On top of a motor's housing, a plastic cover closes the place where two 1 mm brake cores come up through one opening and go down to a plug through another, and it must keep water out to IP65. From the cover's centre on the housing's flat (z = 0, y rearward), the openings are 9.5 x 7.5 mm at y = -6 and 10.5 x 8 mm at y = 5.25, in a 2 mm aluminium wall, and the plug that passes the second is 5 x 4 mm. The 29 x 23.5 mm cover has M2 screws at ±12.3 by ±8.9 mm, leaves 1.25 mm of height under it inside a 0.85 mm rim, and has an unused lead opening in its front wall at y = -11.75: 8.4 mm wide, rounded about a centre 5.5 mm up, with sides leaning out 4° to the foot. The yearly need is 10,000, for housings at up to 85 °C.

Three jobs fall to one piece of NBR: a gasket under the cover, a lining for the sharp metal openings and a plug for the cover's unused lead opening. It is pressed in a two-part mould.

The gasket is a full sheet of 1.6 mm, squeezed to 1.25 mm by the cover. Its corners are cut away round the screws, which therefore stay outside the sealed area.

At each opening a sleeve with a 0.8 mm wall reaches 2 mm down through the aluminium, which covers the edges where the cores pass. The second sleeve leaves 8.9 x 6.4 mm, enough for the plug.

At the front, a solid neck fills the lead opening and is 0.35 mm larger in radius, so the cover grips it as it goes down. A wider collar outside the wall stands 1.5 mm proud and covers the joint.

The model, in CadQuery:

```python
"""Blind seal. The brake cores come up through its first grommet, and go down to their socket through the second."""

import math
import cadquery as cq

HOUSING_END_AT = 101
SPIGOT_L = 5
BRAKE_L = 19.5
BRAKE_BACK_AT = HOUSING_END_AT - SPIGOT_L
BRAKE_AT = BRAKE_BACK_AT - BRAKE_L
LEAD_SLOT_DEPTH = 13
BRAKE_SOCKET_L = 4.5
BRAKE_SOCKET_AT = BRAKE_AT + LEAD_SLOT_DEPTH - BRAKE_SOCKET_L / 2
BRAKE_COVER_AT = 82
LEAD_COVER_W = 29
LEAD_COVER_L = 23.5
LEAD_SCREW_X = 12.3
LEAD_SCREW_Y = 8.9
COLLAR_R, COLLAR_Z, COLLAR_OUT, COLLAR_LEAN = 5.2, 5.5, 1.5, 4
LEAD_COVER_WALL, LEAD_COVER_LIP, LEAD_FOOT_R, COLLAR_NECK_R = 2, 0.85, 2.2, 4.2
GASKET_T = 1.6
COLLAR_SQUEEZE = 0.35
WINDOWS = [(54.4, 11.5, 9.5), (76, 9.5, 7.5), (BRAKE_SOCKET_AT, 10.5, 8)]  # station, width and length of the wire ways
WINDOW_R, GROMMET_WALL, GROMMET_L = 3, 0.8, 2


def slope(degrees):
    return math.tan(math.radians(degrees))


def turned(x, y, degrees):
    c, s = math.cos(math.radians(degrees)), math.sin(math.radians(degrees))
    return x * c - y * s, x * s + y * c


def four_corners(x, y):
    return [(x, y), (-x, y), (-x, -y), (x, -y)]


LEAD_SCREWS = four_corners(LEAD_SCREW_X, LEAD_SCREW_Y)


def corner_pads(points, radius, height):
    """At each screw, a pad that is round about the screw and runs out through the corner."""
    return (
        cq.Workplane("XY")
        .pushPoints([(x + math.copysign(radius, x), y + math.copysign(radius, y)) for x, y in points])
        .rect(4 * radius, 4 * radius)
        .extrude(height)
        .edges("|Z")
        .fillet(radius)
    )


def arch(radius, centre, y):
    """The section of collar and neck at y: round at the top, and leaning out to the foot."""
    x, z = turned(radius, 0, COLLAR_LEAN)
    foot = x + (centre + z) * slope(COLLAR_LEAN)
    return (
        cq.Workplane("XZ", origin=(0, y, 0))
        .moveTo(-foot, 0)
        .lineTo(foot, 0)
        .lineTo(x, centre + z)
        .threePointArc((0, centre + radius), (-x, centre + z))
        .close()
    )


def cover_floor(inset, pad_radius, height):
    """The lead cover's outline, drawn in by inset, less a pad at each screw."""
    return (
        cq.Workplane("XY")
        .rect(LEAD_COVER_W - 2 * inset, LEAD_COVER_L - 2 * inset)
        .extrude(height)
        .cut(corner_pads(LEAD_SCREWS, pad_radius, height))
    )


def window_block(at, width, length, wall):
    """A wire way's rounded block, drawn in by wall, from the gasket's top to the grommet's end."""
    return (
        cq.Workplane("XY", origin=(0, at, -GROMMET_L))
        .rect(width - 2 * wall, length - 2 * wall)
        .extrude(GASKET_T + GROMMET_L)
        .edges("|Z")
        .fillet(WINDOW_R - wall)
    )


cover_at = BRAKE_COVER_AT
windows = WINDOWS[1:]
neck_l = LEAD_COVER_WALL

outside, inside = -LEAD_COVER_L / 2 + COLLAR_SQUEEZE, -LEAD_COVER_L / 2 + neck_l

seal = cover_floor(LEAD_COVER_LIP + 0.15, LEAD_FOOT_R + 0.15, GASKET_T)
for at, width, length in windows:
    seal = seal.union(window_block(at - cover_at, width, length, 0))
    seal = seal.cut(window_block(at - cover_at, width, length, GROMMET_WALL))

collar = (
    arch(COLLAR_R, COLLAR_Z, outside)
    .extrude(COLLAR_OUT + COLLAR_SQUEEZE)
    .faces("<Y")
    .edges("not <Z")
    .fillet(0.4)
)
neck = arch(COLLAR_NECK_R + COLLAR_SQUEEZE, COLLAR_Z, inside).extrude(inside - outside)

result = seal.union(neck).union(collar)
```
